Toothed belts in a robot's wrist run on small pulleys that have a rim on one side only, so that the belt can be slipped on from the other. Something has to close that open side afterwards.

- Pulley: Ø43.4 over the teeth, flat end face, bore 14, chamfered to 15 at its mouth. A keyway 5 mm wide opens in that face too, and reaches 9.4 mm from the axis. The shaft ends 1 mm below that face and has an M5 thread on its centre.
- Belt: 9 mm wide, its back at Ø47, its edge 1 mm from the end face.
- The part also keeps the pulley on its shaft: about 1 kN, under a button-head screw with a Ø9.5 head.
- Free space over the end face: Ø60 for the first 4 mm, then Ø50 up to 8 mm.
- Up to 5,000 rpm; dry, closed housing.
- Four per robot, 1,200 a year.

A plain disc does both jobs. At Ø51 it stands 2 mm above the belt's back all round, so a wandering belt meets a flat face and cannot climb over, and it stays well inside the Ø60 space.

It is 2 mm thick. With the screw's head on top that makes under 5 mm of the 8 available. The disc bridges the bore's 15 mm mouth between screw head and pulley. At 1 kN that bends it to some 150 MPa at the edge of its hole, below the yield of S235. The keyway widens the mouth on one side; were it that wide all round, the stress would be some 220 MPa, still below the yield of 235. So the screw is tightened to 1 N m only, and set in thread locker: the 5 N m usual for an M5 would pull about 5 kN and bend the disc for good.

One 5.5 mm hole passes the M5 screw and centres the disc closely enough, since the belt only touches its face. Laser cutting from sheet needs no tool, and the discs nest tightly. Tumbling takes off the sharp edge that would cut the belt, and zinc plating keeps rust out of the teeth.

The model, in CadQuery:

```python
"""Pulley flange."""

import cadquery as cq

CLEARANCE = {3: 3.4, 4: 4.5, 5: 5.5, 6: 6.6, 8: 9, 10: 11, 16: 17.5}

PULLEY_FLANGE_R = 25.5
THICKNESS = 2

# A plate on z = 0 with a clearance hole
result = (
    cq.Workplane("XY")
    .circle(PULLEY_FLANGE_R)
    .circle(CLEARANCE[5] / 2)
    .extrude(THICKNESS)
)
```
